In a solenoid pilot valve, the armature has to push a small spool 3 mm against its spring. Design the pin between them.

Take the valve body's end face as zero. At rest the spool's 6 mm stub ends 6 mm inside that face, and the armature's front lies 31 mm outside it. The armature will be bored to suit the pin and grips 6 mm of its length. The pin stays with the armature and only touches the spool.

On the way it passes through a 4.8 mm hole in the fixed magnet pole, and then across the working gap between pole and armature. Oil must also pass through that hole as the armature moves.

The spring pushes back with up to 24 N and the oil flow with up to 15 N. Everything runs in mineral oil, with the magnet on continuously at times. Quantity: 3,000 a year.

The length follows from the gap: 6 + 31 mm between spool and armature, plus 6 mm of grip, makes 43 mm.

The pin crosses the magnet's working gap, so it must not be magnetic. A magnetic pin would lead flux past the gap and take away pull. I use 304 stainless, faced to length from drawn and annealed wire, which needs no turning along its length.

Strength doesn't set the diameter. Spring and flow together push with 39 N, and on a 4 mm pin that is 39/12.6 = 3 MPa. The hole in the pole does set it: 4 mm leaves 0.4 mm all round, or π/4 × (4.8² − 4²) = 5.5 mm² for the oil.

Both ends have a 0.25 mm chamfer. One leads into the armature's bore, and the other takes the sharp edge off the end that meets the spool.

The part in build123d (millimetres):

```python
"""Push pin. It stands on z = 0 with the end that meets the spool, 6 mm inside the valve body's end face; z points to the armature."""

from build123d import *

STANDING = (Align.CENTER, Align.CENTER, Align.MIN)
CHAMFER = 0.5
PILOT_END = 37
PILOT_STROKE = 3
PILOT_SPOOL_END = 29.5
POLE_FACE = 28
PUSH_PIN_D = 4
PUSH_PIN_GRIP = 6
ARMATURE_AT = POLE_FACE + PILOT_STROKE
PUSH_PIN_AT = PILOT_SPOOL_END + PILOT_STROKE / 2 - PILOT_END
PUSH_PIN_L = ARMATURE_AT + PUSH_PIN_GRIP - PUSH_PIN_AT

with BuildPart() as pin:
    Cylinder(PUSH_PIN_D / 2, PUSH_PIN_L, align=STANDING)
    chamfer(pin.edges().filter_by(GeomType.CIRCLE), CHAMFER / 2)

result = pin.part
```
